- Running surface for a motor's shaft seal, and the shoulder that a pulley is pushed against. Datum: the flange face, rearward positive.
- Shaft: 25.01 across from 0, stepping down to 24 ahead of it.
- Bearing inner ring: 25 × 33.6, its front face at 15.
- Seal: for a 30 mm shaft, from 6.5 to 13.5, lip facing outward. The sleeve enters it from the back.
- The shield's opening round the shaft is 31.5.
- Up to 4800 rpm with coolant and grit outside; 130 N along the shaft.
- In assembly a press pushes the bearing home through this part.
- Yearly need: 5,000.

At 4800 rpm the lip rubs at π × 0.030 × 80 = 7.5 m/s, and grit gets under it. A soft surface would wear a groove there, so the sleeve is 100Cr6, turned from tube, hardened and ground.

It fills the length from the flange face to the bearing, 15 mm. Both end faces are ground, because the front one squares up the pulley and the rear one pushes the inner ring.

The bore is 24.97, which grips the shaft by 0.04 mm and keeps coolant from creeping underneath. With 30 outside, the wall is 2.5 mm.

The front edge meets the lip from its back, which spreads the lip and doesn't fold it, but a sharp edge would nick it. It has a 0.6 mm radius for that reason, while the rear edge is only broken by 0.2. The bore's rear end has a 0.5 lead-in for pressing on.

CAD program (FreeCAD, mm):

```python
"""Seal sleeve. Its face is the shaft end's shoulder, in the flange plane; the bearing's inner ring, the brake hub and the shaft's collar back it solidly."""

import math

import FreeCAD as App
import Part
from FreeCAD import Vector

LEAD_IN = 0.5
FRONT_BEARING, FRONT_BEARING_Z = (25, 33.6, 52, 15), 15
SEAT_GRIP = 0.01
SLEEVE_D, SLEEVE_NOSE_R, SLEEVE_EDGE = 30, 0.6, 0.2
PRESS = 0.04  # interference of the pressed rotor parts
SLEEVE_BORE = FRONT_BEARING[0] + SEAT_GRIP - PRESS
SLEEVE_L = FRONT_BEARING_Z

bore, rim = SLEEVE_BORE / 2, SLEEVE_D / 2

# The nose has the radius that DIN 3760 asks of a shaft that enters a seal from its back
nose_start = Vector(rim - SLEEVE_NOSE_R, 0, 0)
nose_mid = Vector(rim - SLEEVE_NOSE_R * (1 - math.sqrt(0.5)), 0, SLEEVE_NOSE_R * (1 - math.sqrt(0.5)))
nose_end = Vector(rim, 0, SLEEVE_NOSE_R)
nose = Part.Arc(nose_start, nose_mid, nose_end).toShape()

# The half section (radius, z) that the sleeve is revolved from
sides = Part.makePolygon([
    nose_end,
    Vector(rim, 0, SLEEVE_L - SLEEVE_EDGE),
    Vector(rim - SLEEVE_EDGE, 0, SLEEVE_L),
    Vector(bore + LEAD_IN, 0, SLEEVE_L),
    Vector(bore, 0, SLEEVE_L - LEAD_IN),
    Vector(bore, 0, SLEEVE_EDGE),
    Vector(bore + SLEEVE_EDGE, 0, 0),
    nose_start,
])
half_section = Part.Face(Part.Wire([nose] + sides.Edges))
sleeve = half_section.revolve(Vector(0, 0, 0), Vector(0, 0, 1), 360)

result = sleeve
Part.show(result)
```
